- Carries a motor driver's electrics under a conveyor deck, closes their case and spreads their heat. It drops out downward for service.
- Datum: case centre, on the upper cover's feet; x across, y along, z up.
- Cover: 137 mm wide inside, roof at z 34.5, open at y ±101. M4 nuts in its feet at x ±79, y ±76.
- Free space below: 6 mm, down to the level of the cart's seat.
- Circuit board: 96 × 136 mm, centre x 18, y 0, underside z 4; M3 posts 86 × 126 apart. Its power stage presses a heat pad down at x 1, y −24.
- Brake resistor, about 18 W: M3 at (−39.3, 52.9) and (−60.7, 13.2).
- M16 sockets at z 12.5: x 0 in the wall at y −101; x −6 and 42 at y 101. Earth screw M4 there too, x −31.
- The contents, under 1 kg, also hang upside down. 1,500 a year.

Floor, two socket walls and heat spreader can be one piece: 2 mm 5052 aluminium, laser cut, with both end walls folded up. It stays bare, which also gives the earth screw metal to bite on.

- The floor is 172 mm wide and reaches under the cover's feet, where four M4 screws hold it from below. It takes the heat of the power stage and the resistor directly.
- The walls are 135.6 mm wide, 0.7 mm clear of the cover on each side, and stop 0.3 mm under its roof. The tray drops out without catching.
- The screw holes are 5.4 mm, because their match with the cover's nuts depends on the cover's folds.
- The posts and the resistor's clinch nuts are pressed into the floor, so nothing needs a spanner inside.
- The 16.25 mm socket holes end 2.4 mm from the bend. They are drilled after folding, so they stay round.

CAD program (build123d, mm):

```python
"""Driver tray. Floor and end walls of the driver's case, and its heat spreader; it drops out of the cover with all the electrics. x = 0 is the driver's middle; the brief's datum lies here at (0, -49, 6), on the floor's upper face."""

import math
from build123d import *

SHEET_T, BEND_R = 2, 2
M4_CLEAR = 4.5
FOLD_PLAY = 1.4  # round a screw whose place depends on two folds
FOOT_CORNER = 3
LEVEL_X = 198.5
EARTH_X = -229.5
CORNER_GAP = 1
DRIVER_X = -LEVEL_X
TRAY_Y0, TRAY_Y1, TRAY_Z = -150, 52, 4
CASE_W, CASE_Z = 140, 42
COVER_T, COVER_FOOT, COVER_PLAY = 1.5, 16, 0.3
TRAY_W = CASE_W + 2 * COVER_FOOT
TRAY_SCREWS = [(sx * 79, y) for sx in (-1, 1) for y in (TRAY_Y0 + 25, TRAY_Y1 - 25)]
BOARD_X, BOARD_Y = 18, (TRAY_Y0 + TRAY_Y1) / 2  # x from the driver's middle
STANDOFF_D = 4.2
BOARD_HOLES = [(sx * 43, sy * 63) for sx in (-1, 1) for sy in (-1, 1)]
PLUG_AT = {"Motor": (-20, -60), "Hall": (6, -60), "Power": (-24, 60), "Control": (24, 60), "Brake": (-39, 33)}
PORT_Z, SOCKET_HOLE = 18.5, 16.25
POWER_AT, CONTROL_AT = (BOARD_X + PLUG_AT[name][0] for name in ("Power", "Control"))
RESISTOR_AT = (-50, BOARD_Y + PLUG_AT["Brake"][1])
RESISTOR_HOLES = [(s * 10.7, s * 19.85) for s in (-1, 1)]
CLINCH = {3: (6.3, 1.5, 4.2), 4: (7.9, 2, 5.4), 5: (8.7, 2, 6.4), 6: (11, 4, 8.7)}  # body, height, hole


def sheet_section(middle, t=SHEET_T, r=BEND_R):
    """Section of a sheet with square folds, from the corners of its middle line."""
    middle = [Vector(p) for p in middle]
    across = [(b - a).normalized().rotate(Axis.Z, 90) * t / 2 for a, b in zip(middle, middle[1:])]
    shifts = [across[0], *(a + b for a, b in zip(across, across[1:])), across[-1]]
    with BuildSketch() as section:
        Polygon(*[p + s for p, s in zip(middle, shifts)], *[p - s for p, s in zip(middle, shifts)][::-1], align=None)
        for corner, a, b in zip(middle[1:], across, across[1:]):
            inward = (a + b) * math.copysign(1, a.cross(b).Z)
            fillet(section.vertices().sort_by_distance(corner + inward)[0], r)
            fillet(section.vertices().sort_by_distance(corner - inward)[0], r + t)
    return section.sketch


half, fold, top = SHEET_T / 2, SHEET_T + BEND_R + CORNER_GAP, CASE_Z - COVER_T - COVER_PLAY
with BuildPart() as tray:
    with BuildSketch(Plane.YZ):
        add(sheet_section([(TRAY_Y0 + half, top), (TRAY_Y0 + half, TRAY_Z + half), (TRAY_Y1 - half, TRAY_Z + half), (TRAY_Y1 - half, top)]))
    extrude(amount=CASE_W / 2 - COVER_T - FOLD_PLAY / 2, both=True)
    fillet(tray.edges().filter_by(Axis.Y).group_by(Axis.Z)[-1], BEND_R)
    with BuildSketch(Plane.XY.offset(TRAY_Z)):
        with Locations((0, BOARD_Y)):
            RectangleRounded(TRAY_W, TRAY_Y1 - TRAY_Y0 - 2 * fold, FOOT_CORNER)
    extrude(amount=SHEET_T)
    with BuildSketch(Plane.XY.offset(TRAY_Z)):
        with Locations(*TRAY_SCREWS):
            Circle((4 + FOLD_PLAY) / 2)
        with Locations(RESISTOR_AT), Locations(*RESISTOR_HOLES):
            Circle(CLINCH[3][2] / 2)
        with Locations((BOARD_X, BOARD_Y)), Locations(*BOARD_HOLES):
            Circle(STANDOFF_D / 2)
    extrude(amount=SHEET_T, mode=Mode.SUBTRACT)
    with BuildSketch(Plane.XZ.offset(-TRAY_Y0 - SHEET_T)):
        with Locations((0, PORT_Z)):
            Circle(SOCKET_HOLE / 2)
    with BuildSketch(Plane.XZ.offset(-TRAY_Y1)):
        with Locations((POWER_AT, PORT_Z), (CONTROL_AT, PORT_Z)):
            Circle(SOCKET_HOLE / 2)
        with Locations((EARTH_X - DRIVER_X, PORT_Z)):
            Circle(M4_CLEAR / 2)
    extrude(amount=SHEET_T, mode=Mode.SUBTRACT)

result = tray.part
```
